The block carries a robot's forearm and turns with the elbow; 100 a year. Datum: elbow axis z, x along the forearm, y toward it.

- Spindle Ø20 with two 6 × 14 keys at z ±23.5, on the −y side; 21 N m at peak.
- Bearing spacers bear at z ±31; arm plates at ±32.
- Forearm bed at y 52: M4 screws at x −18 and 20.5, Ø4 dowels at x 30, all at z ±26.
- A motor hangs below the bed to y 44, x −38 to 31, z ±20; its plugs reach z ±27 behind x −25. Its mount reaches y 47 at x 35.
- Wires pass from between the arm plates under the motor, at y 35, and need a tie point.
- End stop: a Ø6 pin in the arm, radius 26.5, reaching z 28, travels from 42° to 202° as seen from the block.
- Hall switch at radius 34; its Ø5 × 2 magnet sits at 192°, z −26.

Spindle, forearm bed and motor all meet here, so one solid block, milled in 6061-T6 from five sides, the fifth at 192° for the magnet's pocket, keeps them square to each other.

It is 62 mm thick to meet the bearing spacers. A round nose of radius 32 passes the switch with 2 mm to spare, and straight flanks widen to the bed.

A 32 mm slot across the middle lets the wires pass the spindle. It leaves two 15 mm walls, each long enough for a 14 mm key. At peak, each key bears 21 N m / (2 × 10 mm) = 1,050 N on about 8 × 2.2 mm, or 60 MPa. The keyway is broached, and a set screw through the nose presses on one key.

Pockets from above make room for motor, plugs and wires. Between them and the slot stays a bar 6 mm wide, to which the wires are tied.

The pin runs in a groove 4 mm deep that stops it about 2° beyond the travel each way.

The part in FreeCAD (millimetres):

```python
"""Elbow block."""

import math
import FreeCAD as App
import Part
from FreeCAD import Vector

J3_RANGE = (-172, -12)
LEAD_IN, BEVEL = 0.5, 0.8
PITCH = {2: 0.4, 2.5: 0.45, 3: 0.5, 4: 0.7, 5: 0.8, 6: 1}
CLEARANCE = {2: 2.4, 2.5: 2.9, 3: 3.4, 4: 4.5, 5: 5.5, 6: 6.6}
DOWEL = 4
DOWEL_LENGTH = 12
DOWEL_DRILL = 3.85
MAGNET = 5
MAGNET_HEIGHT = 2
STOP_PIN, STOP_DEPTH, OVERTRAVEL = 6, 4, 1  # a pin runs in a groove that ends just beyond the joint's range


def polar(r, angle, centre=(0, 0)):
    return centre[0] + r * math.cos(math.radians(angle)), centre[1] + r * math.sin(math.radians(angle))


def grid(us, vs):
    return [(u, v) for u in us for v in vs]


KEY_WAY = {3: 1.4, 4: 1.8, 5: 2.3, 6: 2.8}  # DIN 6885: depth in the hub
J3_STOP = {"r": 26.5, "angle": 30}
J3_BELT_LEVEL = 67
J3_KEYS = (-23.5, 23.5, J3_BELT_LEVEL)
BLOCK_HALF, BLOCK_NOSE, BLOCK_TOP, BLOCK_REAR, BLOCK_FRONT = 31, 32, 52, -45, 39.5
BLOCK_SLOT, BLOCK_SLOT_TOP, BLOCK_FLOOR, TIE_BAR = 16, 26, 34, (-17, -11)
BED_SCREWS, BED_DOWELS = grid((-18, 20.5), (-26, 26)), grid([30], (-26, 26))
J3_BORE = 20.02  # slides over the bearing seats
J3_MAGNET = 180 - J3_RANGE[1]
X, Y, Z = Vector(1, 0, 0), Vector(0, 1, 0), Vector(0, 0, 1)


def band(circles, z):
    """The face inside a band drawn anticlockwise round circles (u, v, radius); radius 0 is a corner."""
    runs = []
    for (u, v, r), (u2, v2, r2) in zip(circles, circles[1:] + circles[:1]):
        out = math.degrees(math.atan2(v2 - v, u2 - u) - math.acos((r - r2) / math.hypot(u2 - u, v2 - v)))
        runs.append((out, Vector(*polar(r, out, (u, v)), z), Vector(*polar(r2, out, (u2, v2)), z)))
    edges = []
    for (out, start, end), (out2, following, _), (u, v, r) in zip(runs, runs[1:] + runs[:1], circles[1:] + circles[:1]):
        edges.append(Part.LineSegment(start, end).toShape())
        if r:
            middle = Vector(*polar(r, out + (out2 - out) % 360 / 2, (u, v)), z)
            edges.append(Part.Arc(end, middle, following).toShape())
    return Part.Face(Part.Wire(edges))


def pocket(x0, x1, half, floor, top, radius=4.5):
    """A box along y with rounded corners."""
    box = Part.makeBox(x1 - x0, top - floor, 2 * half, Vector(x0, floor, -half))
    corners = [e for e in box.Edges if abs(e.CenterOfMass.y - (floor + top) / 2) < 1e-3]
    return box.makeFillet(radius, corners)


def holes(places, way, steps, above=0):
    """Tools for a stepped hole at each place, in a face that looks along way; steps are (diameter, depth)."""
    corners = [(0, above), *([(steps[0][0] / 2, above)] if above else []), *[(d / 2, -depth) for d, depth in steps]]
    if corners[-1][0]:
        corners.append((0, corners[-1][1]))
    points = [Vector(r, 0, z) for r, z in corners]
    tool = Part.Face(Part.makePolygon(points + points[:1])).revolve(Vector(0, 0, 0), Z, 360)
    tool.Placement = App.Placement(Vector(0, 0, 0), App.Rotation(Z, way))
    return [tool.translated(place) for place in places]


def drill_point(d, depth):
    return [(d, depth), (0, depth + d / 2 * math.tan(math.radians(20)))]


def tapped(places, way, d, depth):
    core = d - PITCH[d]
    return holes(places, way, [(d, 0), (d, depth), (core, depth), *drill_point(core, depth + 2 * PITCH[d])])


def seat(place, way, d, depth):
    return holes([place], way, [(d + 2 * LEAD_IN, 0), (d, LEAD_IN), (d, depth)])


def dowel_holes(places, way, depth):
    return holes(places, way, [(DOWEL + 0.6, 0), (DOWEL, 0.3), (DOWEL, depth), (DOWEL_DRILL, depth), *drill_point(DOWEL_DRILL, depth + 1)])


def magnet_pocket(place, way, height=MAGNET_HEIGHT):
    return holes([place], way, [(MAGNET + 0.1, height + 0.3)], LEAD_IN)


def stop_groove(r, first, last, floor, top, pin=STOP_PIN):
    half = (pin + 1) / 2
    middle = (first + last) / 2

    def at(radius, angle):
        return Vector(*polar(radius, angle), floor)

    first_end = Vector(*polar(half, first - 90, polar(r, first)), floor)
    last_end = Vector(*polar(half, last + 90, polar(r, last)), floor)
    groove = Part.Wire([
        Part.Arc(at(r + half, first), at(r + half, middle), at(r + half, last)).toShape(),
        Part.Arc(at(r + half, last), last_end, at(r - half, last)).toShape(),
        Part.Arc(at(r - half, last), at(r - half, middle), at(r - half, first)).toShape(),
        Part.Arc(at(r - half, first), first_end, at(r + half, first)).toShape(),
    ])
    return Part.Face(groove).extrude(Vector(0, 0, top - floor))


def pin_groove(pin, limits, face):
    return stop_groove(pin["r"], pin["angle"] - limits[1] - OVERTRAVEL, pin["angle"] - limits[0] + OVERTRAVEL, face - STOP_DEPTH, face)


J3_SET_SCREW = Vector(0, -BLOCK_NOSE, J3_KEYS[1])
broached = True

block = band([(0, 0, BLOCK_NOSE), (BLOCK_FRONT, BLOCK_TOP, 0), (BLOCK_REAR, BLOCK_TOP, 0)], -BLOCK_HALF).extrude(Vector(0, 0, 2 * BLOCK_HALF))
block = block.makeChamfer(BEVEL, [e for e in block.Edges if abs(abs(e.CenterOfMass.z) - BLOCK_HALF) < 1e-3])
for way in (-Z, Z):
    block = block.cut(seat(way * BLOCK_HALF, way, J3_BORE, BLOCK_HALF))
if broached:
    block = block.cut(Part.makeBox(6, 10 + KEY_WAY[6], 2 * BLOCK_HALF, Vector(-3, -10 - KEY_WAY[6], -BLOCK_HALF)))  # keyway
block = block.cut(Part.makeBox(100, BLOCK_SLOT_TOP + BLOCK_NOSE + 1, 2 * BLOCK_SLOT, Vector(-50, -BLOCK_NOSE - 1, -BLOCK_SLOT)))  # slot for the wires
block = block.cut(pocket(-39, 35.5, 20.5, 43, BLOCK_TOP))  # room for the roll motor, its board and its plugs
block = block.cut(pocket(-39, 30, 20.5, BLOCK_FLOOR, BLOCK_TOP))
block = block.cut(pocket(-39, -24, 28, BLOCK_FLOOR, BLOCK_TOP))
for start, end in ((-33, TIE_BAR[0]), (TIE_BAR[1], 28)):
    block = block.cut(pocket(start, end, BLOCK_SLOT - 1, BLOCK_SLOT_TOP, BLOCK_FLOOR))
block = block.cut(tapped([Vector(x, BLOCK_TOP, z) for x, z in BED_SCREWS], Y, 4, 12))
block = block.cut(dowel_holes([Vector(x, BLOCK_TOP, z) for x, z in BED_DOWELS], Y, DOWEL_LENGTH / 2))
block = block.cut(pin_groove(J3_STOP, J3_RANGE, BLOCK_HALF))
block = block.cut(holes([J3_SET_SCREW], -Y, [(CLEARANCE[5], 10), (5, 10), (5, BLOCK_NOSE - 9)], 1))
block = block.cut(magnet_pocket(Vector(*polar(BLOCK_NOSE, J3_MAGNET), -26), Vector(*polar(1, J3_MAGNET), 0)))

result = block.removeSplitter()
Part.show(result)
```
